Two equal spur gears, side by side, carry a robot's last wrist drive from one short shaft to the next. One design serves both places, so 6,000 are needed a year.

Heights are measured outward from the outer face of the shaft's bearing.

- Shaft centres are 108 mm apart; the ratio is 1:1.
- The shaft has a plain 15 mm land at 0 to 3 and a 15 mm involute spline, module 0.5, 28 teeth, at 9.5 to 25.5. An M6 screw with a 20 mm washer goes into its end.
- The bearing is 15 × 35 × 11. The gear may touch only its inner ring, 21 mm across. The bearing lies 2 mm deep in its sleeve.
- Screw heads on the sleeve rise to 8, within 85 mm across.
- The grease room is 118 mm wide round each shaft.
- Peak torque 24.6 N m, 2,090 rpm.

At 108 mm centres and 1:1, module 2 gives 54 teeth, and the gear is 112 mm across: 3 mm clear of the wall. The tooth force is 24.6 / 0.054 = 456 N, light for 15 mm of face.

The sleeve's screw heads decide the side view. The teeth start at height 11, 3 mm above the heads, and a 30 mm hub reaches down between them. Its last 3 mm shrink to 21, so it enters the sleeve and bears on the inner ring alone.

The first 4 mm of the bore are plain, but for marks 0.1 mm deep where the broach passes, and centre the gear on the shaft's land. The rest is broached for the spline. The hub ends at 26, half a millimetre beyond the shaft, so the washer clamps it firmly.

It is turned from quenched and tempered 42CrMo4 bar, broached, then hobbed, with no quench afterwards to distort it. Last, it is gas-nitrided against wear.

CAD program (FreeCAD, mm):

```python
"""Cross gear. The bearing's outer face is at z = -86, and the brief's heights run from there toward -z."""

import math
import FreeCAD as App
import Part
from FreeCAD import Vector

Z = Vector(0, 0, 1)
LEAD = 0.5
SPLINE_M = 0.5
SPLINE_PLAY = 0.02
HUB_PILOT = 4

BACKLASH = 0.08  # off each gear's teeth: a pair runs free with its centres 0.22 too close
MODULE = 2
TEETH = 54
SHAFT = 15
LOW, FACE_TOP, SHOULDER, HIGH = -112, -97, -89, -86


def polar(r, angle):
    return Vector(r * math.cos(math.radians(angle)), r * math.sin(math.radians(angle)), 0)


def spline_teeth(d):
    return round(d / SPLINE_M) - 2


def spline_bore(d):
    return d - 4 * SPLINE_M


def half_tooth(module, teeth, r, backlash=BACKLASH):
    """Half the angle of a 20 degree involute tooth at radius r."""
    pitch, pressure = module * teeth / 2, math.radians(20)
    roll = math.acos(min(pitch * math.cos(pressure) / r, 1))
    return (math.pi * module / 2 - backlash) / (2 * pitch) + math.tan(pressure) - pressure - math.tan(roll) + roll


def spline_flanks(d, play, rises=(-1.25, 0, 1.2)):
    """The points of each flank, in turn round a spline that has a tooth on +x; rises: in modules above the pitch circle."""
    teeth = spline_teeth(d)
    radii = [SPLINE_M * (teeth / 2 + rise) for rise in rises]
    flanks = []
    for k in range(teeth):
        for side in (-1, 1):
            flanks.append([polar(r, k * 360 / teeth + side * math.degrees(half_tooth(SPLINE_M, teeth, r, -play)))
                           for r in radii[::-side]])
    return flanks


def hub_spline(d, low, high):
    """What the broach takes out of a hub."""
    flanks = spline_flanks(d, SPLINE_PLAY)
    edges = []
    for flank, after in zip(flanks, flanks[1:] + flanks[:1]):
        edges += [Part.Arc(*flank).toShape(), Part.makeLine(flank[-1], after[0])]
    section = Part.Face(Part.Wire(edges))
    section.translate(Z * low)
    return section.extrude(Z * (high - low))


# The turned blank, as (radius, z) with a lead-in on each outer corner
rim, hub, nose = 112 / 2, 30 / 2, 21 / 2
bore, pilot = spline_bore(SHAFT) / 2, SHAFT / 2
pilot_floor = HIGH - HUB_PILOT
profile = [
    (rim - LEAD, LOW), (rim, LOW + LEAD), (rim, FACE_TOP - LEAD), (rim - LEAD, FACE_TOP),
    (hub, FACE_TOP), (hub, SHOULDER - LEAD), (hub - LEAD, SHOULDER),
    (nose, SHOULDER), (nose, HIGH - LEAD), (nose - LEAD, HIGH),
    (pilot + LEAD, HIGH), (pilot, HIGH - LEAD), (pilot, pilot_floor),
    (bore + LEAD, pilot_floor), (bore, pilot_floor - LEAD), (bore, LOW + LEAD), (bore + LEAD, LOW),
]
# Revolved from +y, where a tooth gap and a spline groove cut the seam away
points = [Vector(0, r, z) for r, z in profile]
blank = Part.Face(Part.makePolygon(points + points[:1])).revolve(Vector(0, 0, 0), Z, 360)

# One tooth gap, centred on +x
pitch = MODULE * TEETH / 2
root, tip = pitch - 1.25 * MODULE, pitch + 1.05 * MODULE
flank = [polar(r, 180 / TEETH - math.degrees(half_tooth(MODULE, TEETH, r))) for r in (root, (root + tip) / 2, tip)]
mirrored = [Vector(p.x, -p.y, 0) for p in flank]
outer = Vector(tip + 1, 0, 0)
gap = Part.Face(Part.Wire([
    Part.Arc(*mirrored).toShape(),
    Part.makeLine(mirrored[2], outer),
    Part.makeLine(outer, flank[2]),
    Part.Arc(*flank[::-1]).toShape(),
    Part.makeLine(flank[0], mirrored[0]),
]))
gap.translate(Z * LOW)
gap = gap.extrude(Z * (FACE_TOP - LOW))
gaps = [gap.rotated(Vector(0, 0, 0), Z, (k + 0.5) * 360 / TEETH) for k in range(TEETH)]

result = blank.cut(gaps).cut(hub_spline(SHAFT, LOW, HIGH))
Part.show(result)
```
